Closes one end of a gripper's air cylinder, guides the piston rod and stops the piston. Depths count inward from the housing's end face.
- Cylinder 22 H7, opening to 24 over the first 5 mm. A 1.2 thick bore circlip sits in a groove from 1.8 to 3.1; its lugs reach in to 8.2 from the axis.
- Rod: 7.97, in a bush 8 × 10 × 12 and a wiping seal 8 × 12 × 2.5.
- Static seal: O-ring 19 × 1.5.
- Rubber bumper 12 × 21 × 2, its working face at 15.5. The piston there has a recess 16 across with 1.7 mm free depth.
- A jaw comes to 5.5 mm outside the end face.
- Proof pressure 12 bar; 7.3 N m on the rod, over two bushes 55 mm apart.
- Coolant outside; 2,000 a year.

At 12 bar the air pushes with 1.2 × 330 mm² = 396 N. A 23.8 flange seats on the step in the bore and the circlip holds it there, so no screws take up room. The cover ends flush with the housing.

I turn it from 6061 and anodise it. Pilot, shoulder and bush seat are cut in one chucking, because they set the rod's line. The bush carries 7.3 N m / 55 mm = 133 N, or 1.4 MPa. To give it all 12 mm, its seat runs on through the spigot that holds the bumper. A 13.6 collar keeps the rubber captive and stands 1 mm into the piston's recess, 0.7 short of the bottom of its free depth.

The gland outside the flange is 14.4 across, which clears the circlip's lugs by 1 mm. The O-ring groove, 19.6 across, squeezes its cord by 0.3.

The part in CadQuery (millimetres):

```python
"""Cylinder cover; z counts outward from the face that carries the bumper, which lies 13.5 inside the housing's end face."""

import cadquery as cq

LEAD = 0.3  # lead-in chamfer
PLAY = 0.03  # running and locating fits, taken off the shaft
BODY_L = 76
END = BODY_L / 2
BORE_D = 22
MOUTH_DEPTH = 5
COVER_BODY, COVER_L, COVER_FLANGE_D = 8.5, 10.4, 23.8
SPIGOT_D, SPIGOT_L, COLLAR_D = 12, 3, 13.6  # the bumper is stretched over the collar and lies captive behind it
COVER_GROOVE_D, COVER_GROOVE_W, COVER_GROOVE_Z = 19.6, 2, 3
COVER_BORE = 10  # H7 for an ISO 3547 bush
GLAND_D, GLAND_BORE, SEAL_GROOVE_D = 14.4, 8.5, 12
WIPER_LIP, WIPER_GROOVE_W = 1, 2.5
ROD_BUSH_L = 12
BUMPER_T = 2
COVER_X = END - MOUTH_DEPTH - COVER_BODY
GLAND_Z = END - COVER_X  # flush with the housing
SEAL_GROOVE_Z = GLAND_Z - WIPER_LIP - WIPER_GROOVE_W


def disc(d, z0, z1):
    return cq.Workplane("XY", origin=(0, 0, z0)).circle(d / 2).extrude(z1 - z0)


cover = (
    disc(COLLAR_D, -SPIGOT_L, -BUMPER_T).faces("<Z").edges().chamfer(LEAD)
    .union(disc(SPIGOT_D, -BUMPER_T, 0))
    .union(disc(BORE_D - PLAY, 0, COVER_BODY).faces("<Z").edges().chamfer(LEAD))
    .union(disc(COVER_FLANGE_D, COVER_BODY, COVER_L))
    .union(disc(GLAND_D, COVER_L, GLAND_Z).faces(">Z").edges().chamfer(LEAD))
)

cover_groove = (
    cq.Workplane("XY", origin=(0, 0, COVER_GROOVE_Z))
    .circle(BORE_D / 2)
    .circle(COVER_GROOVE_D / 2)
    .extrude(COVER_GROOVE_W)
)

cover = (
    cover.cut(cover_groove)
    .cut(disc(COVER_BORE, -SPIGOT_L, ROD_BUSH_L - SPIGOT_L))
    .cut(disc(GLAND_BORE, 0, GLAND_Z))
    .cut(disc(COVER_BORE, GLAND_Z - WIPER_LIP, GLAND_Z))
    .cut(disc(SEAL_GROOVE_D, SEAL_GROOVE_Z, SEAL_GROOVE_Z + WIPER_GROOVE_W))
)

# lead-ins of the bush bore and the wiper lip
cover = cover.faces("<Z").edges(cq.selectors.RadiusNthSelector(0)).chamfer(LEAD)
cover = cover.faces(">Z").edges(cq.selectors.RadiusNthSelector(0)).chamfer(LEAD)

result = cover
```
